This part closes the front of a spring cylinder that helps lift a robot's arm; 300 a year. Measure forward from the cylinder's front face, an octagon 285 mm across flats with a 260 mm bore and eight M8 threads on a 280 mm circle, at its corners. Three nested compression springs push forward on the part with 10.8 to 20.6 kN. They measure 246/204, 193/159 and 148/122 mm outside and inside, must be kept apart, and end 43 mm ahead of the face. A rod runs through the middle in a bush with a 50 mm body and a 90 mm flange, held by four M6 on a 72 mm circle. The bush's flange may start no more than 70 mm ahead of the face. The cylinder is closed in a press, which needs two threads to hold the part by. It is washed daily.

The springs end well ahead of the cylinder's face, so the part becomes a cup 60 mm high. Cast iron gives that shape from a simple pattern, and the springs bend it only lightly.

Three ring grooves, 10 mm deep, are milled in the cup's floor, one for each spring with 0.75 mm of play at each side. They hold the springs apart, and their floors lie at the 43 mm plane. The iron there is 17 mm thick, and 27 mm between the grooves.

Eight M8 × 50 screws carry 20.6 / 8 = 2.6 kN each. Their heads are sunk 24 mm into the corners, where the octagon leaves room outside the cup.

The 50 mm bore is reamed through the full 27 mm, to hold the bush square. The two M12 threads for the press run through into a groove, and are closed with screws afterwards.

The part in build123d (millimetres):

```python
"""Balancer plate. z runs forward, and the cylinder's front face lies at z = 242."""

import math
from functools import cache
from typing import NamedTuple
from build123d import *

STOCK = 3
LEAD_IN = 0.5
PITCH = {4: 0.7, 5: 0.8, 6: 1, 8: 1.25, 10: 1.5, 12: 1.75, 16: 2, 20: 1.5, 24: 3, 32: 1.5}
CLEARANCE = {4: 4.5, 5: 5.5, 6: 6.6, 8: 9, 10: 11, 12: 13.5, 16: 17.5}
HEAD = {4: 7, 5: 8.5, 6: 10, 8: 13, 10: 16, 12: 18, 16: 24}


def spot(way, at, u=0, v=0):
    return Vector({"x": (at, u, v), "y": (u, at, v), "z": (u, v, at)}[way[-1]])


def sense(way):
    return -1 if way[0] == "-" else 1


def along(way):
    return spot(way, sense(way))


def polar(radius, angle, centre=(0, 0)):
    return centre[0] + radius * math.cos(math.radians(angle)), centre[1] + radius * math.sin(math.radians(angle))


def circle_of(count, radius, first=0, centre=(0, 0)):
    return [polar(radius, first + 360 * k / count, centre) for k in range(count)]


def oblong(u0, u1, v0, v1, radius=0):
    return [(u0, v0, radius), (u1, v0, radius), (u1, v1, radius), (u0, v1, radius)]


def rounded_face(points, radii):
    """A polygon in space whose corners are rounded."""
    ends, edges = [], []
    for before, here, after, radius in zip(points[-1:] + points[:-1], points, points[1:] + points[:1], radii):
        a, b = (before - here).normalized(), (after - here).normalized()
        half = math.radians(a.get_angle(b)) / 2
        reach = radius / math.tan(half)
        ends.append((here + a * reach, here + (a + b).normalized() * (radius / math.sin(half) - radius) if radius else None, here + b * reach))
    for (start, middle, end), following in zip(ends, ends[1:] + ends[:1]):
        if middle is not None:
            edges.append(Edge.make_three_point_arc(start, middle, end))
        if (following[0] - end).length > 1e-6:
            edges.append(Edge.make_line(end, following[0]))
    return Face(Wire(edges))


def sketch(way, at, corners):
    """A sketch across a way; each corner is (u, v) or (u, v, radius)."""
    return rounded_face([spot(way, at, *c[:2]) for c in corners], [c[2] if len(c) > 2 else 0 for c in corners])


def section(way, profile, centre=(0, 0)):
    """Half a section through an axis; each corner is (r, at) or (r, at, radius)."""
    return rounded_face([spot(way, c[1], centre[0] + c[0], centre[1]) for c in profile], [c[2] if len(c) > 2 else 0 for c in profile])


def axis_of(way, centre=(0, 0)):
    return Axis(spot(way, 0, *centre), along(way))


def edges_at(shape, way, at):
    return [e for e in shape.edges() if all(abs((e @ t).dot(spot(way, 1)) - at) < 1e-3 for t in (0, 0.3, 0.7))]


def slab(way, start, end, corners, draft=0, edges=(0, 0)):
    """A sketch drawn from start to end, narrowing by the draft, with its two rims rounded."""
    face, run = sketch(way, start, corners), spot(way, end - start)
    face = face if face.normal_at().dot(run) > 0 else -face
    solid = Solid.extrude_taper(face, run, draft) if draft else Solid.extrude(face, run)
    for at, radius in zip((start, end), edges):
        solid = solid.fillet(radius, edges_at(solid, way, at)) if radius else solid
    return solid


def drum(way, start, end, d, centre=(0, 0), draft=0, edge=0):
    narrow = d / 2 - abs(end - start) * math.tan(math.radians(draft))
    return Solid.revolve(section(way, [(0, start), (d / 2, start), (narrow, end, edge), (0, end)], centre), 360, axis_of(way, centre))


def standing(way, at, centre=(0, 0), turn=0):
    """The place of a piece whose own z runs along the way; its x is turned from u toward v."""
    return Plane(spot(way, at, *centre), x_dir=spot(way, 0, *polar(1, turn)), z_dir=along(way)).location


class Holes(NamedTuple):
    """Drilled holes that open toward the way. kind: plain, reamed or tapped; blind ones end in the drill's point."""

    way: str
    at: float
    points: list
    d: float
    depth: float
    kind: str = "plain"
    blind: bool = False
    above: float = 0  # how far the surface may stand above "at"

    @property
    def drill(self):
        return {"plain": self.d, "reamed": round(self.d - 0.3, 1), "tapped": round(self.d - PITCH.get(self.d, 0), 1)}[self.kind]

    @property
    def drilled(self):
        return self.depth + (2 * PITCH[self.d] if self.blind and self.kind == "tapped" else 0)

    def solids(self):
        profile = [(0, self.above), (self.d / 2, self.above), (self.d / 2, -self.depth)]
        if self.blind and self.drill < self.d:
            profile += [(self.drill / 2, -depth) for depth in sorted({self.depth, self.drilled})]
        profile.append((0, -self.drilled - 0.3 * self.drill * self.blind))
        hole = Solid.revolve(section("+z", profile), 360, Axis.Z)
        return [hole.moved(standing(self.way, self.at, p)) for p in self.points]

    def threads(self):
        ends = self.at, self.at - sense(self.way) * self.depth
        return [{"male": False, "d": self.d, "pitch": PITCH[self.d], "from": list(spot(self.way, ends[0], *p)), "to": list(spot(self.way, ends[1], *p))} for p in self.points if self.kind == "tapped"]


class Bolts(NamedTuple):
    """A set of cap screws whose heads bear at "at" and look toward the way; grip is what they clamp.

    Like all nuts and plugs, they are set with anaerobic thread locker, which also seals the threads that run through a wall.
    """

    way: str
    at: float
    points: list
    size: int
    length: int
    grip: float

    def clear(self, depth=None, above=0):
        return Holes(self.way, self.at, self.points, CLEARANCE[self.size], depth or self.grip, above=above)

    def tapped(self, through=None):
        depth = through or math.ceil(self.length - self.grip + 1.5 * PITCH[self.size])
        return Holes(self.way, self.at - sense(self.way) * self.grip, self.points, self.size, depth, "tapped", not through)

    def sunk(self, height):
        return Sinks(self.way, self.at, self.points, HEAD[self.size] + 2, height)

    def places(self):
        return [standing(self.way, self.at, p) for p in self.points]


class Sinks(NamedTuple):
    """Spot faces and counterbores, with their floor at "at"."""

    way: str
    at: float
    points: list
    d: float
    height: float

    def solids(self):
        return [drum(self.way, self.at, self.at + sense(self.way) * self.height, self.d, p) for p in self.points]


class Seat(NamedTuple):
    """A machined face with stepped bores: steps are (diameter, depth below the face); nothing is cut within "inner"."""

    way: str
    at: float
    centre: tuple
    steps: list
    inner: float = 0

    def revolved(self, profile):
        return Solid.revolve(section(self.way, [(r, self.at - sense(self.way) * depth) for r, depth in profile], self.centre), 360, axis_of(self.way, self.centre))

    def solids(self):
        first, top = self.steps[0], 0
        profile = [(self.inner / 2, -STOCK - 1), (first[0] / 2 + LEAD_IN * bool(first[1]), -STOCK - 1)]
        for d, depth in self.steps:
            profile += [(d / 2 + LEAD_IN, top), (d / 2, top + LEAD_IN)] if depth else []
            profile.append((d / 2, top := depth))
        return [self.revolved([*profile, (self.inner / 2, top)])]

    def core(self):
        """The room as cast, with stock on every wall and floor."""
        profile, top = [(0, -STOCK - 1)], -STOCK - 1
        for d, depth in self.steps:
            if depth > 0:
                profile += [(d / 2 - STOCK, top), (d / 2 - STOCK, top := depth - STOCK)]
        return self.revolved([*profile, (0, top)])


class Groove(NamedTuple):
    """A ring between two diameters, its floor at "at"."""

    way: str
    at: float
    inner: float
    outer: float
    height: float

    def solids(self):
        return [Solid.revolve(section(self.way, oblong(self.inner / 2, self.outer / 2, self.at, self.at + sense(self.way) * self.height)), 360, axis_of(self.way))]


def machine(*features):
    """Takes faces, seats and holes from the part that is being built."""
    if features:
        add([solid for feature in features for solid in feature.solids()], mode=Mode.SUBTRACT)


SHELL_BORE = 260
SHELL_FRONT = 242
PLATE_FRONT = 302
END_OUTLINE = [(*p, 24) for p in circle_of(8, 154, 22.5)]
END_BOLTS = Bolts("+z", SHELL_FRONT + 36, circle_of(8, 140, 22.5), 8, 50, 36)
PRESS_SCREWS = Bolts("+z", PLATE_FRONT, [polar(88, a) for a in (-23, -55)], 12, 16, 0)  # they close the threads that hold the plate in the preloading press
BUSH_BOLTS = Bolts("+z", PLATE_FRONT + 10, circle_of(4, 36, 45), 6, 20, 10)
BUSH_D = 50
OUTER_SPRING, MIDDLE_SPRING, INNER_SPRING = (21, 246, 7.75, 700), (17, 193, 10, 680), (13, 148, 13.25, 680)  # wire, outer diameter, active coils, free length
SPRING_SEAT, SEAT_DEPTH, SEAT_PLAY = 285, 10, 1.5
SPRING_RINGS = [(outer - 2 * wire - SEAT_PLAY, outer + SEAT_PLAY) for wire, outer, *_ in (OUTER_SPRING, MIDDLE_SPRING, INNER_SPRING)]
PLATE_BORE = Holes("+z", PLATE_FRONT, [(0, 0)], BUSH_D, PLATE_FRONT - SPRING_SEAT + SEAT_DEPTH, "reamed", above=STOCK)
END_SINKS, BUSH_THREADS = END_BOLTS.sunk(PLATE_FRONT - END_BOLTS.at), BUSH_BOLTS.tapped(through=PLATE_BORE.depth)
PLATE_CUTS = [
    Seat("-z", SHELL_FRONT, (0, 0), [(310, 0)], SHELL_BORE - 8),
    *[Groove("-z", SPRING_SEAT, *diameters, SEAT_DEPTH) for diameters in SPRING_RINGS],
    Sinks("+z", PLATE_FRONT, [(0, 0)], 96, STOCK + 1),
    END_SINKS,
    PLATE_BORE,
    END_BOLTS.clear(),
    BUSH_THREADS,
    PRESS_SCREWS.tapped(through=PLATE_FRONT - SPRING_SEAT),
]


@cache
def balancer_plate_casting():
    with BuildPart() as plate:
        add(slab("z", SHELL_FRONT - STOCK, PLATE_FRONT, END_OUTLINE, 2, (0, 18)))
        add(drum("z", PLATE_FRONT - 2, PLATE_FRONT + STOCK, 94, draft=5))
        add(drum("z", SHELL_FRONT - STOCK, SPRING_SEAT - SEAT_DEPTH, SHELL_BORE - 2, draft=2, edge=3), mode=Mode.SUBTRACT)
    return plate.part


def through(bolts, start, end, points=None):
    return Holes("+z", end, points or bolts.points, CLEARANCE[bolts.size], end - start)


with BuildPart() as plate:
    add(balancer_plate_casting())
    machine(*PLATE_CUTS)

result = plate.part
```
